- First link of a robot thumb: it swings sideways from -18 to 55 degrees and carries the knuckle. 100 a year, used indoors.
- Datum: middle of the swing axis, which is y; z runs along the link; mm.
- Thumb base: fork gap 12, cheek radius 8, two 4x8x3 bearings with inner faces at y ±6.
- Next link: knuckle axis along x at z 20.5, turning -25 to 100 degrees. Its tongue is 7.6 thick with a 9.5 radius spur; its two 4x8x3 bearings have inner faces at x ±4.1.
- Six 0.4 mm cords arrive, at zero swing, from 49 degrees to the -x side of straight behind. Two end here and swing the link. Two go to the knuckle's groove at x 2.3, two pass on at x 0; these four must not feel the swing.
- Supplied: two 2x8 steel pins, two PTFE liners 1.4 outside, 8 long.
- A cord pulls 44 N, at most 192 N.

The two axes stand square to each other, so the link is a tongue at one end and a fork at the other. I print it solid in PLA on its side. The layers then run along the fork and along the 4 mm stubs, which would otherwise snap between layers.

Four cords pass the swing axis between the two pins, 1 mm apart, so swinging doesn't pull them. Because they arrive aslant, the notch in the tail is turned 23 degrees toward them. The two swing cords lie in a groove and pull at 7.4 mm. On the -x side that groove runs further along the link, so the cord keeps its lever when the thumb swings that way.

The liners for the knuckle's cords run straight, so no bend holds them. Their holes are drilled to 1.35 mm and grip the 1.4 mm tube. Fork seats with a 7.7 mm mouth let the next link snap in, and out again in a knock.

CAD program (build123d, mm):

```python
"""Thumb spread link."""

import math
from functools import cache
from build123d import *

PLAY = 0.3  # between printed faces that pass each other
SEAT = 0.04  # a printed snap seat over the steel part that it holds
PRESS = 0.04  # interference in printed plastic: 1% strain on 4 mm. It takes up play; a shoulder or floor each way holds the part
BARB, WRIST_BARB = 0.15, 0.25  # each of the two lips of a snap seat; the cords' pull keeps a joint home
ANCHOR_HOLE, KNOT_HOLE = 1, 2.8  # in the links each cord ends in a stopper knot with a second tied round it, 2.2 across; it bears on 3 mm2, with 15 MPa at 44 N
CORD_SLOT = 1.8  # where the outer joints' cords pass through a link
LINER_GRIP = 1.35
SMALL_BEARING, WRIST_BEARING = (4, 8, 3), (8, 13, 4)  # MR84ZZ and MR138ZZ: bore, outside, width
DIGIT_W = 18.2
TONGUE, SPREAD_TONGUE = 7.6, 11.4  # each leaves a web of 1.6 or more between its pins' pockets and its stubs
STUB_ROOT = 0.15  # a stub's root fills the chamfer of its bearing's bore
KNUCKLE_R, SPREAD_R = 9.5, 8  # fork cheeks at the knuckle; cheeks and tongue at the spread axis
SPUR, GROOVE = 1.6, 0.8  # the next link's disc is this much under its fork's radius; the swing cords' groove is this deep
SPREAD_L = 20.5
KNUCKLE_RANGE = (-25, 100)
BACK_FACE = 60  # a link's back ends on a plane at this angle to its length
PIN_D, PIN_GAP, PIN_BACKING = 2, 1, 0.5  # a wall backs each pin from end to end, to so far past its middle
SPREAD_PIN = 8
BLEND = 1
FISHTAIL, THUMB_TAIL = [(-4.9, 6.3), (-2.2, 5.2), (-3.4, 0)], 23  # u and x of a spread link's horn, the horn's root and the tail; the thumb's is turned toward its cords
PAD_GAP, CHEEK_STEP = 3, (1.2, 2.9)  # on a spread link's palm side: the notch between its two pads; depth and width of the step inside each cheek's rim
KNUCKLE_CORD_X = 2.3
SPREAD_LINER = ((0.8, 2.3, 4.6), (KNUCKLE_CORD_X, 4.7, 13.2))  # from and to, mirrored in y
SPREAD_CORD, SPREAD_KNOT, KNOT_DEPTH = (6.9, 2), (3.3, 13), 3.2  # x and u of the two ends of the hole to a spread cord's knot; its pocket lies in line with it
THUMB_CORD, THUMB_GROOVE = (2.4, 6.6), 7.1  # the thumb's cords come aslant: the groove of its -x cord runs on so far, to keep its lever
FLEX = Plane((0, 0, 0), x_dir=(0, 0, 1), z_dir=(1, 0, 0))  # a bending joint: x along the link, y to the palm side, z the axis
SWING = Plane((0, 0, 0), x_dir=(0, 0, 1), z_dir=(0, 1, 0))  # a spread joint


def polar(r, degrees):
    return r * math.cos(math.radians(degrees)), r * math.sin(math.radians(degrees))


def section(plane, x0, x1, y0, y1, corner, roundness=1.0):
    """A rectangle whose corners are facets, arcs or in between."""
    inset = corner * (0.5 - 0.207 * roundness)
    corners = [((x1, y1 - corner), (x1 - inset, y1 - inset), (x1 - corner, y1)), ((x0 + corner, y1), (x0 + inset, y1 - inset), (x0, y1 - corner)),
               ((x0, y0 + corner), (x0 + inset, y0 + inset), (x0 + corner, y0)), ((x1 - corner, y0), (x1 - inset, y0 + inset), (x1, y0 + corner))]
    edges = []
    for k, arc in enumerate(corners):
        edges += [Edge.make_three_point_arc(*arc), Edge.make_line(arc[2], corners[(k + 1) % 4][0])]
    return plane * Wire(edges)


def digit_form(rows):
    return Solid.make_loft([section(Plane.XY.offset(u), -w / 2, w / 2, -palm, -back, corner, roundness) for u, w, back, palm, corner, roundness in rows])


@cache
def spread_form():
    return digit_form([(-SPREAD_R - 1, 14, -7, 7, 3, 0.6), (2, 16.2, -7.6, 7.6, 3, 0.6), (11, DIGIT_W, -9, 9, 3, 0.6), (SPREAD_L, DIGIT_W + 0.2, -10.4, 10.4, 3, 0.6), (SPREAD_L + KNUCKLE_R + 1, DIGIT_W - 0.2, -10, 10, 3, 0.6)])


def slab(face, plane, a, b, mode=Mode.ADD):
    """Extrudes a sketch, laid on the plane, from a to b along the plane's normal."""
    extrude(plane.offset(a) * face, b - a, dir=plane.z_dir, mode=mode)


def outline(*points):
    return Face(Wire.make_polygon(points))


def disc(r, x=0.0, y=0.0):
    return Face(Wire.make_circle(r, Plane((x, y, 0))))


def patch(x0, x1, y0, y1):
    return outline((x0, y0), (x1, y0), (x1, y1), (x0, y1))


def sector(r, a, b):
    arc = Edge.make_three_point_arc(polar(r, a), polar(r, (a + b) / 2), polar(r, b))
    return Face(Wire([Edge.make_line((0, 0), polar(r, a)), arc, Edge.make_line(polar(r, b), (0, 0))]))


def rod(a, b, d, mode=Mode.SUBTRACT):
    line = Vector(b) - Vector(a)
    add(Solid.make_cylinder(d / 2, line.length, Plane(a, z_dir=line)), mode=mode)


def turned(profile, place=Location(), mode=Mode.ADD):
    """Revolves a profile of (r, z) about the place's z."""
    add(place * Solid.revolve(Plane.XZ * outline(*profile), 360, Axis.Z), mode=mode)


def blended(face, half, blend=BLEND):
    """A sketch extruded both ways, with its two rims rounded."""
    with BuildPart() as body:
        slab(face, Plane.XY, -half, half)
        fillet([edge for rim in body.faces().filter_by(Plane.XY) for edge in rim.edges()], blend)
    return body.part


def stubs(joint, half, bearing=SMALL_BEARING):
    """A shoulder and a chamfered journal on each face of a tongue."""
    r, face, end = (bearing[0] + PRESS) / 2, half + PLAY, half + PLAY + bearing[2]
    for side in (0, 180):
        turned([(0, half - 0.4), (r + 0.6, half - 0.4), (r + 0.6, face), (r + STUB_ROOT, face), (r, face + STUB_ROOT), (r, end - 0.4), (r - 0.3, end - 0.1), (0, end - 0.1)], joint.location * Rot(X=side))


def snap_seat(d, reach, flare=None):
    """A round seat that opens along x between two lips, with a lead-in. flare: where its mouth widens again."""
    r, lip = (d + SEAT) / 2, d / 2 - (WRIST_BARB if d == WRIST_BEARING[1] else BARB)
    x = math.sqrt(r * r - lip * lip)
    mouth = [(x, lip), (x + 0.3, lip), (x + 2, r + 0.1)]
    mouth += [(flare, r + 0.1), (flare + 1.8, r + 1.6), (reach, r + 1.6)] if flare else [(reach, r + 0.1)]
    mouth += [(u, -v) for u, v in mouth[::-1]]
    return Face(Wire([Edge.make_three_point_arc((x, -lip), (-r, 0), (x, lip)), *[Edge.make_line(a, b) for a, b in zip(mouth, mouth[1:])]]))


def seats(joint, half, bearing=SMALL_BEARING, reach=14, flare=None):
    """The two bearing seats in a fork whose tongue is 2 x half thick."""
    inner, floor = half + PLAY - 0.1, half + PLAY + bearing[2] + 0.1
    for side in (-1, 1):
        slab(snap_seat(bearing[1], reach, flare), joint, *sorted((side * inner, side * floor)), Mode.SUBTRACT)
        slab(disc(bearing[0] / 2 + 1), joint, *sorted((side * floor, side * (floor + PLAY))), Mode.SUBTRACT)  # clears the inner ring


def guide_pins(joint, length, d=PIN_D):
    """Two pins astride a joint's axis; they snap in from behind, and the cords between them press them home."""
    for side in (-1, 1):
        slab(Pos(Y=side * (d + PIN_GAP) / 2) * Rot(Z=180) * snap_seat(d, 12), joint, -length / 2 - 0.1, length / 2 + 0.1, Mode.SUBTRACT)


def cord_window(fan, throat):
    """Where cords pass a pair of guide pins: a throat between the pins, and a fan behind them. The walls that the cords press the pins on stay whole."""
    side = (PIN_D + PIN_GAP) / 2
    return patch(-2.6, throat, 0.4 - side, side - 0.4) + (fan + disc(3.2)) - [patch(-PIN_BACKING, 12, *sorted((way * (side - 0.4), way * 12))) for way in (-1, 1)]


def groove(joint, wrap, z, up_to, width=1.0):
    """A cord's way round a tongue, open as far as up_to along the link."""
    slab(patch(-14, up_to, -14, 14) - disc(wrap), joint, z - width / 2, z + width / 2, Mode.SUBTRACT)


def stop_face(limits):
    """Both links' palm sides end on planes at this angle, and meet at full flexion."""
    return (179 - limits[1]) / 2


def parent_room(limits):
    return sector(80, 180 - stop_face(limits), 180 + BACK_FACE)


def fork_gap(joint, fork_r, limits):
    half = TONGUE / 2 + PLAY
    add(joint.location * blended(disc(fork_r - SPUR + PLAY) + sector(fork_r + 4, BACK_FACE - 180, 180 - stop_face(limits)), half), mode=Mode.SUBTRACT)
    seats(joint, TONGUE / 2)


def flex_at(u):
    return Plane(Pos(Z=u) * FLEX.location)


def spread_liner_ends(side):
    return [Vector(x, side * y, z) for x, y, z in SPREAD_LINER]


def spread_liner_hole(side):
    a, b = spread_liner_ends(side)
    return a - (b - a) * 0.3, b + (b - a) * 0.15


def fishtail():
    """The notch in a spread link's tail."""
    horn, foot, tail = map(Vector, FISHTAIL)
    far, other = foot + (horn - foot) * 4, lambda point: (point.X, -point.Y)
    return Face(Wire([Edge.make_three_point_arc(foot, tail, other(foot)), *Wire.make_polygon([other(foot), other(far), far, foot], close=False).edges()]))


def spread_mouth(thumb, side):
    """x and u at which a spread cord leaves its groove for its knot."""
    return THUMB_CORD if thumb and side < 0 else SPREAD_CORD


thumb = True

half, tail, knuckle = SPREAD_TONGUE / 2, Rot(Z=THUMB_TAIL if thumb else 0), flex_at(SPREAD_L)
with BuildPart() as outside:
    slab(parent_room(KNUCKLE_RANGE) & patch(5.6 - SPREAD_L, 0, -20, 20), knuckle, -DIGIT_W, DIGIT_W)
    add(knuckle.location * blended(disc(KNUCKLE_R), DIGIT_W / 2 + PLAY, 2 * BLEND))
with BuildPart() as link:
    add(spread_form())
    add(outside.part, mode=Mode.INTERSECT)
    for side in (-1, 1):
        rod((0, side * half, 0), (0, side * DIGIT_W, 0), 2 * (SPREAD_R + PLAY))
    add(SWING.location * blended(disc(SPREAD_R) + outline((0, -SPREAD_R), (8, -SPREAD_R - 0.4), (8, SPREAD_R + 0.4), (0, SPREAD_R)), half))
    slab(tail * fishtail(), SWING, -half, half, Mode.SUBTRACT)
    stubs(SWING, half)
    fork_gap(knuckle, KNUCKLE_R, KNUCKLE_RANGE)
    slab(patch(SPREAD_R - 1, SPREAD_L, -PAD_GAP / 2, PAD_GAP / 2), SWING, -12, -half - 0.4, Mode.SUBTRACT)
    step = TONGUE / 2 + PLAY + CHEEK_STEP[1]
    slab(sector(12, 45, 180 - stop_face(KNUCKLE_RANGE)) - disc(KNUCKLE_R - CHEEK_STEP[0]), knuckle, -step, step, Mode.SUBTRACT)
    groove(SWING, SPREAD_R - GROOVE, 0, 4.6)
    if thumb:
        slab(patch(-14, THUMB_GROOVE, -14, 0) - disc(SPREAD_R - GROOVE), SWING, -CORD_SLOT / 2, CORD_SLOT / 2, Mode.SUBTRACT)
    guide_pins(SWING, SPREAD_PIN)
    slab(cord_window(tail * sector(12, 130, 230), 3.2), SWING, -3, 3, Mode.SUBTRACT)  # the four cords of the outer joints leave here
    rod((0, 0, 2), (0, 0, SPREAD_L - 6), CORD_SLOT)
    for side in (-1, 1):
        (x0, u0), (x1, u1) = spread_mouth(thumb, side), SPREAD_KNOT
        rod(*spread_liner_hole(side), LINER_GRIP)
        mouth, knot = Vector(side * x0, 0, u0), Vector(side * x1, 0, u1)
        rod(mouth, knot, ANCHOR_HOLE)
        rod(knot - (knot - mouth).normalized() * KNOT_DEPTH, knot + (knot - mouth).normalized() * 1.6, KNOT_HOLE - 0.2)

result = link.part
```
